Each channel of a 300 µL multichannel pipette has a cylinder that meters air and carries the disposable tip. Heights in mm from the tip end; channels are 9 apart.
- Tip: bore 5.24 at the mouth, narrowing 0.07 per mm; seats 7 deep. A sealing ring in the bore, 5.4 to 5.8 below the mouth, is 0.04 tighter and gives 0.04 of press.
- Piston: silicone seal for a 5 bore. Its lip starts at 35.9 and travels 18.5 down; its nose gets to 13.3. 15.3 of stroke must displace 300 µL.
- Head body: rests on a floor at 24.4 with a 7.4 hole. A spring, 7.2 inside, 8.5 outside and 10.6 long, holds it down from a rail at 36.5 with a 7 hole. The cylinder may rise 0.7, to a stop at 39.3.
- Ejector bar: 6 mm hole, sweeping from 9.8 downwards.
- Load: 10 N per tip; 50 N if one cone is pressed alone.
- Autoclaved at 121 °C for 20 minutes.
- 80,000 a year.

Accuracy lies in the bore: 19.6 mm² x 15.3 mm is 300 µL only if the diameter is the same all the way. A moulded bore needs draft, so this one is cored and then reamed parallel to 5 mm for 25 mm, with a flared mouth to lead the seal in. PEI stays stiff in the autoclave, and 80,000 a year pays for the mould.

The cone starts at 4.75 mm and widens 0.07 mm per mm, like the tip. At 7 mm it measures 5.24 mm and just fills the tip's mouth. The tip's ring grips it 1.2 to 1.6 mm above its end, with the 0.04 mm of press. It ends at 10 mm and 5.45 mm across, so the ejector bar's hole passes it.

An 8.5 mm flange rests on the body's floor and seats the spring, leaving 0.5 mm to the next channel. Above it the throat narrows from 7.05 to 6.8 mm, to slide inside spring and rail. Its end at 38.6 mm meets the stop after 0.7 mm.

The airway through the cone is 2.3 to 2.6 mm wide. That leaves 12.4 mm² at the tip end, so 50 N gives 4 MPa.

The part in OpenSCAD (millimetres):

```openscad
// Cylinder. Its spring holds the flange on the floor of the head body (the carrier), and lets the cone give when a tip is loaded.
// It lies along Y, with y = 0 at the cone's end. CONE_Y, MOUTH_Y, FLANGE_Y and CARRIER_FOOT are places in the whole pipette, from the foot of its handle.

$fn = 96;

BORE = 5;
CONE_D = 4.75;
TAPER = 0.07;
CONE_LENGTH = 10;
CONE_Y = -92.8;
MOUTH_Y = -54.2;
BORE_DEPTH = 26;
FLANGE_D = 8.5;
FLANGE = 1.5;
BARREL_D = 7.3;
THROAT_D = 7.05;
CARRIER_FOOT = -69.7;
CARRIER_WALL = 1.3;
FLANGE_Y = CARRIER_FOOT + CARRIER_WALL + FLANGE;

top = MOUTH_Y - CONE_Y;
flange = FLANGE_Y - CONE_Y;

// The solid of a profile of [radius, y] about the Y axis, the cylinder's own.
module turned(profile) {
    rotate([-90, 0, 0])
        rotate_extrude()
            polygon(profile);
}

turned([
    // outside, from the cone's tip up
    [CONE_D / 2, 0],
    [(CONE_D + TAPER * CONE_LENGTH) / 2, CONE_LENGTH],
    [BARREL_D / 2 - 0.13, CONE_LENGTH + 0.6],
    [BARREL_D / 2, flange - FLANGE],
    [FLANGE_D / 2, flange - FLANGE],
    [FLANGE_D / 2, flange],
    [THROAT_D / 2, flange],
    [THROAT_D / 2 - 0.12, top],
    // bore, from the mouth down
    [BORE / 2 + 0.25, top],
    [BORE / 2, top - 1],
    [BORE / 2, top - BORE_DEPTH],
    [1.15, top - BORE_DEPTH - 1.3],
    [1.3, 0]
]);
```
